- Keeps the end or run of a toothed belt seated in its clamp.
- Belt: 5M pitch, 25 mm wide, body 1.7 mm thick, with tension cords inside.
- The clamp beneath is 41 x 45 mm, with a channel 25.4 mm wide and 1.5 mm deep along its 41 mm length. Eight teeth lie in grooves in the channel's floor.
- Datum: middle of the clamp. M4 screws at ±15.5 mm along the belt and ±17.5 mm across it.
- Belt pull up to about 1.1 kN. The teeth try to climb out with about 400 N.
- The clamps travel close to other parts, so nothing may reach beyond the clamp's outline.
- Oil mist. 3,000 a year.

The teeth carry the pull; the plate only has to stop them from climbing. It lies on the metal beside the channel. Since the channel is 1.5 mm deep and the belt's body 1.7 mm, tightening the screws squeezes the belt by 0.2 mm. The fitter cannot crush the cords.

The plate is 41 x 45 x 4 mm, the clamp's own outline. Taking the whole 400 N between screws 35 mm apart, the stress is 400 × 35 / 8 / (41 × 4² / 6) = 16 N/mm², so the plate stays flat over the belt.

Four 4.5 mm holes lie outside the belt, and corners have a 2 mm radius. The plate is symmetrical, with no right or wrong side.

S235 is stiff at this thickness. Laser cutting makes the plate in one step, and zinc plating protects it from the oil mist.

CAD program (FreeCAD, mm):

```python
"""Clamp plate."""

import math

import FreeCAD as App
import Part
from FreeCAD import Vector

BOTH = (-1, 1)
M4_CLEAR = 4.5
BELT_PITCH = 5
BELT_WIDTH = 25
BELT_GROOVE = 3.2
BELT_GRIP = 8  # teeth in a clamp
COVER_T = 4


def clamp_size():
    return (BELT_GRIP + 1) * BELT_PITCH - math.ceil(BELT_GROOVE), BELT_WIDTH + 2 * math.ceil(BELT_GROOVE) + 12


def clamp_holes(z):
    length, width = clamp_size()
    return [Vector(a * (length / 2 - 5), b * (width / 2 - 5), z) for a in BOTH for b in BOTH]


length, width = clamp_size()
plate = Part.makeBox(length, width, COVER_T, Vector(-length / 2, -width / 2, 0))
corners = [e for e in plate.Edges if e.BoundBox.ZLength > COVER_T / 2]
plate = plate.makeFillet(2, corners)
plate = plate.cut([Part.makeCylinder(M4_CLEAR / 2, COVER_T + 2, point) for point in clamp_holes(-1)])

result = plate
Part.show(result)
```
